When the head of a benchtop mill-drill is raised by its feed levers, a stop on the column's flat front face has to end the travel, with the carriage's top edge 34.5 mm below the column's top. It can stand anywhere from 11.5 to 34.5 mm left of the column's centre line; the carriage slides 0.5 mm in front of this face, and on the way down the motor plate's rear edge passes 11 mm in front of it. A hand pull of 70 N on levers of 117 mm gives 70 × 117/7 = 1.2 kN upward through the pinion's 7 mm radius; the stop is fitted from the front after the head has been lowered onto the column, works among swarf and oil, and is needed 3,000 times a year.

The stop has to reach out far enough to catch the carriage and still let the motor plate by. I make it a disc, 16 mm across and 6 mm thick. Less the 0.5 mm gap, 5.5 mm of its thickness meets the carriage, and 5 mm stays free in front of it.

One M6 countersunk screw holds it, flush with the face. A cap screw with a 6 mm head would reach 12 mm out and strike the motor plate. The countersink is 13.4 mm wide, which leaves a rim of 1.3 mm. In shear the screw sees 1,200 N/20 mm² = 60 MPa.

Because the disc is round, its edge lies 8 mm below the screw however it is turned, so nobody has to align it. It is turned from free-cutting bar, tumbled and blackened against the damp of a workshop.

The part in build123d (millimetres):

```python
"""Top stop; z = 0 lies on the column's front face. Its screw lies flush, so that the motor plate passes it."""

from build123d import *

CUT = Mode.SUBTRACT
CLEAR = {3: 3.4, 4: 4.5, 5: 5.5, 6: 6.6, 8: 9, 10: 11}
SUNK_HEAD = 2.24  # ISO 10642, in diameters
TOP_STOP_D = 16
TOP_STOP_T = 6


def out(distance):
    return Pos(0, 0, distance)


def shifted(places, distance):
    return [place * out(distance) for place in places]


def rod(d, z0, z1, places=(Pos(),), mode=Mode.ADD):
    with Locations(*shifted(places, (z0 + z1) / 2)):
        Cylinder(d / 2, abs(z1 - z0), mode=mode)


def bore(d, z0, z1, places=(Pos(),)):
    rod(d, z0, z1, places, CUT)


def cone(places, d0, d1, z0, z1, mode=CUT):
    with Locations(*shifted(places, (z0 + z1) / 2)):
        Cone(d0 / 2, d1 / 2, z1 - z0, mode=mode)


def countersink(places, size, top):
    """Holes for ISO 10642 screws through a piece that lies on the tapped face."""
    bore(CLEAR[size], 0, top, places)
    cone(places, size, SUNK_HEAD * size, top - 0.62 * size, top)


with BuildPart() as stop:
    rod(TOP_STOP_D, 0, TOP_STOP_T)
    countersink([Pos()], 6, TOP_STOP_T)

result = stop.part
```
